- Holds one driven, steered wheel of a rover between two ball joints.
- Datum: where the upright steering axis crosses the wheel's axis.
- Ball joints are centred 135 mm above and below, with their near faces at 124.5 mm. M16 bolts come through them toward the datum.
- A 12 mm steering arm lies on top, with M10 screws 47 and 69 mm outward.
- The wheel bearing, 30 x 55 x 32 mm, has its outer face 81 mm outward. A retainer plate holds it with four M6 screws, 66 mm high by 44 mm wide.
- A driveshaft joint turns about the datum; with its boot it is 78 mm across. The shaft comes from inboard and swings 30° sideways. Its 37.5 mm neck meets the bearing's inner ring.
- The wheel's rim leaves a radius of 147 mm.
- Load: 2.2 kN upward, 85 mm outward.
- Eight a year; as light as practical.

The driveshaft joint fills the middle, so the knuckle is a C: a web round the bearing and two ears reaching back to the steering axis. The ears are 148 mm apart and open at the sides, which lets the shaft swing.

Eight a year don't pay for a casting pattern, so it is milled from a 6061 block. The tools come from outboard, inboard, above and below: two set-ups on a five-axis mill, four on a three-axis one. The lower ear is 26 mm thick and at least 40 mm wide. The wheel load bends it with 2,200 x 43 / 4,507 mm³ = 21 MPa.

The M16 threads run through the full 26 mm, 1.6 diameters in aluminium. At 200 mm overall height, 24.5 mm remain to each ball joint for the steering arm and spacers.

The bearing seat is 54.945 mm, slightly tight and fitted warm, because aluminium grows more than the steel ring. A 48 mm throat forms its shoulder and passes the neck. The outer face stops 0.1 mm short of the bearing, so the retainer grips the ring.

The model, in build123d:

```python
"""Knuckle. The origin is the datum; x points up along the steering axis, z outward along the wheel's."""

from build123d import *

PITCH = {3: 0.5, 4: 0.7, 5: 0.8, 6: 1.0, 6.35: 1.27, 8: 1.25, 10: 1.5, 12: 1.75, 14: 2.0, 16: 2.0, 20: 1.5}
HUB_BEARING = (30, 55, 32)
ALLOY_FIT = 0.999  # of an outer ring's diameter, for a seat in aluminium: fitted warm, and tight up to 100 C
EDGE = 0.5  # lead-in of the bearing seat
KNUCKLE_H, KNUCKLE_W, KNUCKLE_WAIST, KNUCKLE_EAR, KNUCKLE_EAR_W = 200, 76, 80, 26, 40
KNUCKLE_BACK, KNUCKLE_WEB, BEARING_FACE, KNUCKLE_THROAT = -16.5, 43, 81, 48  # outward from the kingpin axis; the throat is a diameter
KNUCKLE_FACE = BEARING_FACE - 0.1  # the retainer nips the bearing
RETAINER_SCREWS = (66, 44)
ARM_SCREWS = (47, 69)
HUB_SEAT, HUB_BORE = BEARING_FACE - HUB_BEARING[2], HUB_BEARING[1] * ALLOY_FIT
X, Y, Z = Vector(1, 0, 0), Vector(0, 1, 0), Vector(0, 0, 1)
DOWN = (Align.CENTER, Align.CENTER, Align.MAX)
CUT = Mode.SUBTRACT


def corners_of(width, height):
    return [(a * width / 2, b * height / 2) for a in (-1, 1) for b in (-1, 1)]


def mirrored(half):
    """A whole outline from its right half."""
    return [*half, *[(-x, *rest) for x, *rest in reversed(half)]]


def pose(origin, z=Z, x=None):
    z = Vector(z).normalized()
    x = Vector(x) if x is not None else (X if abs(z.X) < 0.9 else Y)
    return Location(Plane(origin=origin, x_dir=x - z * x.dot(z), z_dir=z))


def outline(points, radius=0.0):
    """A face through corners (x, y) or (x, y, radius)."""
    with BuildSketch() as face:
        area = sum(a[0] * b[1] - b[0] * a[1] for a, b in zip(points, [*points[1:], points[0]]))
        Polygon(*[p[:2] for p in (points if area > 0 else points[::-1])], align=None)
        for x, y, *own in points:
            if own[0] if own else radius:
                fillet(face.vertices().sort_by_distance((x, y, 0))[0], own[0] if own else radius)
    return face.sketch


def half_section(points):
    return Plane.XZ * outline(points)


def hole(d, depth):
    """Down from the current locations."""
    Cylinder(d / 2, depth, align=DOWN, mode=CUT)


def core_drill(d):
    return round(d - PITCH[d] + 0.01, 1)


def tapped(d, depth):
    """A blind thread, drilled two and a half pitches deeper."""
    hole(d, depth)
    hole(core_drill(d), depth + 2.5 * PITCH[d])


def on_level(points, z, down=False):
    """Locations on the face at z, for holes that go down into it, or up from below."""
    return Locations(*[pose((x, y, z), -Z if down else Z) for x, y in points])


KNUCKLE_OUTLINE = mirrored([(KNUCKLE_WAIST / 2, -KNUCKLE_W / 2, 30), (KNUCKLE_H / 2, -KNUCKLE_EAR_W / 2, 4), (KNUCKLE_H / 2, KNUCKLE_EAR_W / 2, 4), (KNUCKLE_WAIST / 2, KNUCKLE_W / 2, 30)])

with BuildPart() as knuckle:
    extrude(Plane.XY.offset(KNUCKLE_BACK) * outline(KNUCKLE_OUTLINE), amount=KNUCKLE_FACE - KNUCKLE_BACK)
    with Locations((0, 0, KNUCKLE_WEB)):
        Box(KNUCKLE_H - 2 * KNUCKLE_EAR, 2 * KNUCKLE_W, KNUCKLE_H, align=DOWN, mode=CUT)
    revolve(half_section([(0, KNUCKLE_WEB), (KNUCKLE_THROAT / 2, KNUCKLE_WEB), (KNUCKLE_THROAT / 2, HUB_SEAT), (HUB_BORE / 2, HUB_SEAT), (HUB_BORE / 2, KNUCKLE_FACE - EDGE),
                          (HUB_BORE / 2 + EDGE, KNUCKLE_FACE), (0, KNUCKLE_FACE)]), axis=Axis.Z, mode=CUT)
    with on_level(corners_of(*RETAINER_SCREWS), KNUCKLE_FACE):
        tapped(6, 14)
    with Locations(*[pose((side * KNUCKLE_H / 2, 0, 0), X * side) for side in (-1, 1)]):
        hole(16, KNUCKLE_EAR)
    with Locations(*[pose((KNUCKLE_H / 2, 0, z), X) for z in ARM_SCREWS]):
        tapped(10, 20.5)

result = knuckle.part
```
